This pulley drives a spinning wheel's flyer and also carries its rear bearing. It comes off by hand with the bearing at each bobbin change.

Measured backward from where the spindle's 7.94 mm diameter ends: a 60 degree cone leads down to a 5.97 mm tail, with a flat 2.55 from the axis that starts at 3 and runs to 23. A 3 mm round belt runs in the plane at 9.1, from a motor pulley of 30 mm pitch diameter at 3,500 rpm. The bearing, 10 x 22 x 6, has its front face at 16.6. A hand-tightened M5 nut bears at 24.1.

A brake pulley reaches back to 5 and a fixed board begins at 13.3. In front, it may touch only a bearing's inner ring, 12.5 mm across. The flyer needs 900 rpm or more against air drag; a stalled motor gives at most 0.67 N m here, and a leaning hand puts 100 N on the bearing. 300 a year.

A pitch diameter of 80 mm gives 2.67 : 1 and 1,310 rpm before drag; 120 would give 875 and miss the target. The rim is 84 across and 6 wide, centred on the belt's plane. It clears the brake pulley and the board by about 1 mm each.

To come off by hand and still run true, the whorl seats on the spindle's cone, and the nut clamps it there. At 60 degrees the cone is too steep to jam. Torque goes through a D-shaped bore on the flat, with 0.05 mm of clearance, so it does not depend on how hard the nut is turned.

The front hub is 12 mm across, inside the neighbouring inner ring's 12.5. At the back a journal of 10.01 mm, where 100 N is under 2 MPa, holds the bearing by a light press, so the two stay together, and it runs 1.5 mm past the bearing to keep the nut off it.

It is turned from 6061 aluminium, the D bore broached, and anodised.

The part in FreeCAD (millimetres):

```python
"""Whorl. Keyed by the spindle's flat and clamped against its shoulder. It comes off with the rear bearing on it, which marks its way round."""

import math

import FreeCAD as App
import Part
from FreeCAD import Vector

REAR_Y = 338  # inner face of the rear upright
B6900 = (10, 22, 6)
REAR_SEAT_Y = REAR_Y + 3
BREAK = 0.5  # chamfer on turned edges
SPINDLE_D = 7.94  # ground 5/16 inch shafting, on which the 608 bearings' 8 mm bores slide by hand
JOURNAL_D, JOURNAL_L = B6900[0] + 0.01, B6900[2] + 1.5  # the whorl carries the rear bearing
NUT_Y = REAR_SEAT_Y + JOURNAL_L
WHORL_BORE = 6
FLAT = 2.55
CONE_ANGLE = 60  # the spindle's shoulder is a cone, which leads the bobbin's bearings on and seats the whorl
REAR_FLANGE_Y = 316
HUB_L = 8
END_PLAY = 0.4  # at each end; it takes up 0.05 of each turned length
WHORL_Y = REAR_FLANGE_Y + HUB_L + END_PLAY  # the spindle's shoulder
BELT_D = 3
BELT_Y = REAR_Y - 4.5
WHORL_PITCH_D = 80
RIM_W, RIM_OVER, BELT_GROOVE_R = 6, 4, 2  # RIM_OVER: rim over pitch diameter
WHORL_HUB_D, WHORL_L, WHORL_FLAT, MOUTH_D, MOUTH_L = 12, NUT_Y - WHORL_Y, FLAT + 0.05, 6.4, 6


def belt_groove(pitch_d, z):
    floor = (pitch_d - BELT_D) / 2
    inner, outer = floor + BELT_GROOVE_R, floor + 4 * BELT_GROOVE_R
    low, high = z - BELT_GROOVE_R, z + BELT_GROOVE_R
    profile = Part.Wire([
        Part.Arc(Vector(inner, 0, high), Vector(floor, 0, z), Vector(inner, 0, low)).toShape(),
        Part.LineSegment(Vector(inner, 0, low), Vector(outer, 0, low)).toShape(),
        Part.LineSegment(Vector(outer, 0, low), Vector(outer, 0, high)).toShape(),
        Part.LineSegment(Vector(outer, 0, high), Vector(inner, 0, high)).toShape(),
    ])
    return Part.Face(profile).revolve(Vector(0, 0, 0), Vector(0, 0, 1), 360)


def whorl_bore():
    flat = Part.makeBox(WHORL_HUB_D, WHORL_HUB_D, WHORL_L, Vector(-WHORL_HUB_D / 2, WHORL_FLAT, 0))
    return Part.makeCylinder(WHORL_BORE / 2, WHORL_L).cut(flat)


middle, rim, seat = BELT_Y - WHORL_Y, WHORL_PITCH_D + RIM_OVER, WHORL_L - JOURNAL_L
near = middle - RIM_W / 2

hub = Part.makeCylinder(WHORL_HUB_D / 2, seat)
hub = hub.makeChamfer(BREAK, [e for e in hub.Edges if e.isClosed() and e.CenterOfMass.z < seat / 2])

disc = Part.makeCylinder(rim / 2, RIM_W, Vector(0, 0, near))
disc = disc.makeChamfer(BREAK, [e for e in disc.Edges if e.isClosed()])

journal = Part.makeCylinder(JOURNAL_D / 2, JOURNAL_L, Vector(0, 0, seat))  # seat for a 6900 bearing
journal = journal.makeChamfer(
    BREAK, [e for e in journal.Edges if e.isClosed() and e.CenterOfMass.z > seat + JOURNAL_L / 2]
)

mouth = Part.makeCylinder(MOUTH_D / 2, MOUTH_L)
cone_l = SPINDLE_D / 2 / math.tan(math.radians(CONE_ANGLE / 2))
cone = Part.makeCone(SPINDLE_D / 2, 0, cone_l)  # seat on the spindle's cone

whorl = hub.fuse(disc).fuse(journal)
whorl = whorl.cut(mouth).cut(cone)
whorl = whorl.cut(belt_groove(WHORL_PITCH_D, middle))
whorl = whorl.cut(whorl_bore()).removeSplitter()

result = whorl
Part.show(result)
```
